Inside a pocket key organizer, keys are stacked on a fixed 4.0 mm steel post between two anodised plates. We need the thin part that goes on both sides of each key, so that keys don't scrape each other or the plates.

A spring squeezes the stack with 55 N, and with 120 N at the tightest. A thumb at 45 mm from the post should then need 1 to 5 N to swing a key; take 0.2 for friction. Key holes are about 4.3 mm, and the smallest key bow reaches only 5 mm behind the post's centre. The plates end 5.5 mm from it.

Height is scarce: four keys of 2.2 mm and five of these must fit in 10.5 mm. Expect sweat, lint and damp. Eleven go into each organizer, so 1.1 million a year.

Five pieces share 10.5 - 8.8 = 1.7 mm, so each may be 0.34 mm at most. Strip of 0.3 mm makes the full stack 10.3 mm.

The outside diameter is 10 mm. That covers the smallest bow to its edge and stays inside the plate's end. The 4.3 mm bore slides freely over the post. Between bore and rim the mean friction radius is about 3.8 mm, so a key needs 2 x 0.2 x 55 x 3.8 = 84 N mm, or 1.9 N at 45 mm; at 120 N it is 4 N.

Stainless 304 doesn't rust and takes the rubbing at this thickness. A compound die pierces and blanks the ring in one stroke, which suits more than a million a year and keeps the hole central. Tumbling then removes the burr, which would otherwise scratch the keys.

The washer is a plain ring with nothing to stop it turning, so a key may drag it, and the next key with it.

The model, in CadQuery:

```python
"""Washer."""

import cadquery as cq

WASHER_BORE = 4.3
WASHER_D, WASHER_T = 10, 0.3  # they part the keys from each other and from the plates
diameter = WASHER_D
thickness = WASHER_T

washer = (
    cq.Workplane("XY")
    .circle(diameter / 2)
    .circle(WASHER_BORE / 2)
    .extrude(thickness)
)

result = washer
```
